Design the foot of a bench-mounted robot arm; we need 1,000 a year. Heights are from the bench, angles about the vertical first axis.

- Bench: four M6 on Ø110 at 0/90/180/270°, two Ø5 dowels at 45° and 225°, pad 150 mm square.
- First joint: its steel foot, Ø71.995, stands at 80 mm, with twelve radial M4 threads 4.4 mm higher, every 30° from 0°, a Ø3 dowel on Ø58 at 15° and a Ø36 hub reaching 4.5 mm down. It flares out 10 mm above its seat. A Ø90 housing turns 0.5 mm above the 80 mm plane and slides on over Ø84.2; at the joint's zero its two marks stand at 0° and 180°, and the base needs marks to match.
- Supply socket: M20 × 1.5, 8 mm of thread, tightened with a 24 mm spanner socket that is 33 mm across outside, at −45°.
- Inside: a cable stay hangs from 68 mm by two M4, 27 mm out toward 135° and 12 mm apart; an earth screw M4 sits on Ø58 at 0°.
- Below: a Ø100 cover, four M3 on Ø90.

Peak loads are 105 N m tilting and 105 N m turning. Dust and spray.

The base has to spread 105 N m of tilt onto a 110 mm bolt circle, about 1 kN a bolt, and leave room for wiring. I cast it in A356 in a permanent die, then mill and paint it. The hollow widens downward and the upright outer bands lean by 1°, so a steel core draws out and no sand core is needed.

The foot is Ø128 and tapers to the joint's Ø90. Four open pockets with floors at 20 mm let a driver come straight down on the bolts, and the hollow's wall steps inward behind each.

The roof is 12 mm thick and takes the threads for stay and earth. On it stands a twelve-sided collar, 78 mm across flats, bored Ø72 H6 and 9.5 mm high. Its 3 mm wall can give, so the radial screws draw it onto the joint's foot, and the flats seat their heads. A Ø36 spot face clears the spanner socket.

The part in FreeCAD (millimetres):

```python
"""Base."""

import math
import FreeCAD as App
import Part
from FreeCAD import Vector

BASE_HEIGHT = 80
LEAD = 0.4  # lead-in chamfer
PITCH = {2: 0.4, 2.5: 0.45, 3: 0.5, 4: 0.7, 5: 0.8, 6: 1}
CLEAR = {2: 2.4, 2.5: 2.9, 3: 3.4, 4: 4.5, 5: 5.5, 6: 6.6}
DOWEL_D = 3
DOWEL_DEEP = 5
MARK_D, MARK_DEEP, MARK_LONG = 1.5, 0.5, 3  # zero marks
CORE_R = 1.6
STOCK = 1.5
SOCKET_T = 8
COLLAR_BORE = 72
COLLAR_AF = 78
COLLAR_H = 9.5
COLLAR_HOLE = 4.3
COLLAR_SCREW_Z = 4.4
FOOT_D, FOOT_RIM, CONE_TOP, CONE_BLEND = 128, 15, 66, 25
BOLT_CIRCLE, BOLTS, POCKET_FLOOR, POCKET_R, POCKET_DRAFT = 110, range(0, 360, 90), 20, 8, 2
BOLT_SPOT, BOLT_SPOT_DEEP = 12.5, 1
FOOT_DOWELS, FOOT_DOWEL_D, FOOT_DOWEL_DEEP = (45, 225), 5, 8
BASE_ROOM = [(48, 0), (46.5, 38), (37, 64), (36.5, 68)]  # radius and height of the hollow
LOBE_R, LOBE_AT = 17.5, 59  # wall behind each bolt pocket
COVER_D = 100
COVER_SEAT = 4
COVER_CIRCLE = 90
INLET_ANGLE = -45
INLET_Z = 22
INLET_SEAT = 55.5
INLET_SPOT = 36
INLET_D = 20
EARTH_ANGLE = 0
EARTH_CIRCLE = 58
STAY_SCREW = 4
STAY_HOLES = [(27, -6), (27, 6)]

# The large joint
LARGE_R = 90 / 2  # housing
PILOT = 44
LINK_CIRCLE = 58
SCREWS = 12
OUTPUT_ANGLES = [k * 360 / SCREWS for k in range(SCREWS)]
DOWEL_ANGLE = 360 / SCREWS / 2

ORIGIN, UP = Vector(0, 0, 0), Vector(0, 0, 1)


def polar(r, angle):
    return r * math.cos(math.radians(angle)), r * math.sin(math.radians(angle))


def around(circle, angles, z=0):
    """Places on a circle of that diameter."""
    return [App.Placement(Vector(*polar(circle / 2, a), z), App.Rotation()) for a in angles]


def radial(r, angle, z):
    """A place on a side wall, with z pointing outward."""
    return App.Placement(Vector(*polar(r, angle), z), App.Rotation(UP, Vector(*polar(1, angle), 0)))


def chamfered(profile, z=0):
    """Corners (diameter, z) or (diameter, z, chamfer) as plain points on the XZ plane."""
    corners, points = [Vector(p[0] / 2, 0, z + p[1]) for p in profile], []
    for k, (p, c) in enumerate(zip(profile, corners)):
        beside = corners[k - 1], corners[(k + 1) % len(corners)]
        points += [c + (n - c).normalize() * p[2] for n in beside] if len(p) > 2 else [c]
    return points


def rounded(corners):
    """A closed wire through corners (point, radius)."""
    ends, arcs = [], []
    for k, (p, r) in enumerate(corners):
        if not r:
            ends.append((p, p))
            arcs.append(None)
            continue
        beside = corners[k - 1][0], corners[(k + 1) % len(corners)][0]
        a, b = [(n - p).normalize() for n in beside]
        half = a.getAngle(b) / 2
        start, end = p + a * (r / math.tan(half)), p + b * (r / math.tan(half))
        middle = p + (a + b).normalize() * (r / math.sin(half) - r)
        ends.append((start, end))
        arcs.append(Part.Arc(start, middle, end).toShape())
    edges = []
    for k, arc in enumerate(arcs):
        edges.append(Part.LineSegment(ends[k - 1][1], ends[k][0]).toShape())
        if arc:
            edges.append(arc)
    return Part.Wire(edges)


def turned(profile, z=0):
    """Revolves a closed profile about z."""
    points = chamfered(profile, z)
    return Part.Face(Part.makePolygon(points + points[:1])).revolve(ORIGIN, UP, 360)


def holes(shape, places, d, depth):
    """Plain holes from each place along its z; a negative depth goes down."""
    tools = []
    for place in places:
        tool = Part.makeCylinder(d / 2, abs(depth), Vector(0, 0, min(depth, 0)))
        tool.Placement = place
        tools.append(tool)
    return shape.cut(tools)


def tap_drill_depth(d, depth):
    return abs(depth) + 1.6 * PITCH[d]


def blind_threads(shape, places, d, depth):
    shape = holes(shape, places, d, depth)
    return holes(shape, places, d - PITCH[d], math.copysign(tap_drill_depth(d, depth), depth))


def face_off(shape, z, r, way, marks=()):
    """Machines a shell's end: all beyond the face goes (way: that side of z), the edge is broken and zero marks are cut."""
    shape = shape.cut(turned([(0, 0), (2 * (r - LEAD), 0), (2 * (r + 1), -way * (1 + LEAD)), (2 * (r + 1), way * 12), (0, way * 12)], z))
    if marks:
        shape = holes(shape, around(2 * (r - MARK_DEEP) + MARK_D, marks, z), MARK_D, -way * MARK_LONG)
    return shape


def output_collar(shape, z):
    """It stands inside the next housing's mouth and centres the output flange, onto which the screws draw its thin wall."""
    corner_r = COLLAR_AF / 2 / math.cos(math.pi / SCREWS)
    corners = [Vector(*polar(corner_r, DOWEL_ANGLE + a), z) for a in OUTPUT_ANGLES]
    collar = Part.Face(Part.makePolygon(corners + corners[:1])).extrude(Vector(0, 0, COLLAR_H))
    bore = turned([(0, 0), (COLLAR_BORE, 0), (COLLAR_BORE, COLLAR_H - LEAD), (COLLAR_BORE + 2 * LEAD, COLLAR_H), (0, COLLAR_H)], z)
    collar = collar.cut(bore.rotated(ORIGIN, UP, DOWEL_ANGLE))
    screws = [radial(COLLAR_AF / 2, a, z + COLLAR_SCREW_Z) for a in OUTPUT_ANGLES]
    collar = holes(collar, screws, COLLAR_HOLE, COLLAR_BORE - COLLAR_AF)
    shape = shape.fuse(collar).removeSplitter()
    return reamed(shape, around(LINK_CIRCLE, [DOWEL_ANGLE], z), DOWEL_D, -DOWEL_DEEP)


def reamed(shape, places, d, depth):
    shape = holes(shape, places, d, depth)
    return holes(shape, places, round(d) - 0.2, depth + math.copysign(0.6, depth))


INLET = radial(INLET_SEAT, INLET_ANGLE, INLET_Z)
STAY = App.Placement(Vector(0, 0, BASE_ROOM[-1][1]), App.Rotation(UP, INLET_ANGLE + 180))
STAY_SCREWS = [STAY * App.Placement(Vector(x, y, 0), App.Rotation()) for x, y in STAY_HOLES]


def pocket_outline(grow, z):
    """A rounded square standing on its corner, which points at the axis."""
    x = BOLT_CIRCLE / 2 + 2 * POCKET_R * math.sqrt(2)
    reach = (6 * POCKET_R - 1 + 2 * grow) / math.sqrt(2)
    corners = [(x - reach, 0), (x, -reach), (x + reach, 0), (x, reach)]
    return rounded([(Vector(*c, z), POCKET_R - 0.5 + grow) for c in corners])


def base_skin(more):
    """The flared foot with its bolt pockets; the upright bands lean in by one degree for the die."""
    lean, foot, top = math.tan(math.radians(1)), FOOT_D / 2, BASE_HEIGHT + COLLAR_H + more
    side = rounded([
        (Vector(0, 0, -more), 0),
        (Vector(foot + more * lean, 0, -more), 0),
        (Vector(foot - FOOT_RIM * lean, 0, FOOT_RIM), CONE_BLEND),
        (Vector(LARGE_R + (BASE_HEIGHT - CONE_TOP) * lean, 0, CONE_TOP), CONE_BLEND),
        (Vector(LARGE_R - (top - BASE_HEIGHT) * lean, 0, top), 0),
        (Vector(0, 0, top), 0),
    ])
    skin = Part.Face(side).revolve(ORIGIN, UP, 360).rotated(ORIGIN, UP, INLET_ANGLE)
    grow = (CONE_TOP - POCKET_FLOOR) * math.tan(math.radians(POCKET_DRAFT))
    pocket = Part.makeLoft([pocket_outline(0, POCKET_FLOOR), pocket_outline(grow, CONE_TOP)], True, True)
    return skin.cut([pocket.rotated(ORIGIN, UP, a) for a in BOLTS])


def base_room(more):
    """The base's hollow."""
    roof, way, top = BASE_ROOM[-1][1], PILOT - 2 * STOCK, BASE_HEIGHT + COLLAR_H + more
    room = turned([(0, -more), (2 * BASE_ROOM[0][0], -more), *((2 * r, z, CORE_R) for r, z in BASE_ROOM[1:]), (way, roof), (way - 1.5, top), (0, top)])
    lobe = Part.makeCone(LOBE_R, LOBE_R + 2.5, roof, Vector(LOBE_AT, 0, -more))
    return room.cut([lobe.rotated(ORIGIN, UP, a) for a in BOLTS])


bolts = around(BOLT_CIRCLE, BOLTS, POCKET_FLOOR)
part = base_skin(STOCK).cut(base_room(STOCK))
part = face_off(part, 0, FOOT_D / 2, -1)
part = face_off(part, BASE_HEIGHT, LARGE_R, 1, marks=(0, 180))
part = output_collar(part, BASE_HEIGHT)
part = holes(part, around(EARTH_CIRCLE, [EARTH_ANGLE], BASE_HEIGHT), 4, BASE_ROOM[-1][1] - BASE_HEIGHT)
part = holes(part, STAY_SCREWS, STAY_SCREW, BASE_HEIGHT - BASE_ROOM[-1][1])
part = holes(part, bolts, CLEAR[6], -POCKET_FLOOR)
part = holes(part, bolts, BOLT_SPOT, -BOLT_SPOT_DEEP)
part = reamed(part, around(BOLT_CIRCLE, FOOT_DOWELS), FOOT_DOWEL_D, FOOT_DOWEL_DEEP)
part = holes(part, [App.Placement()], COVER_D + 0.6, COVER_SEAT)
part = blind_threads(part, around(COVER_CIRCLE, BOLTS, COVER_SEAT), 3, SOCKET_T)
part = holes(part, [INLET], INLET_SPOT, 12)
part = holes(part, [INLET], INLET_D, -14)

result = part.removeSplitter()
Part.show(result)
```
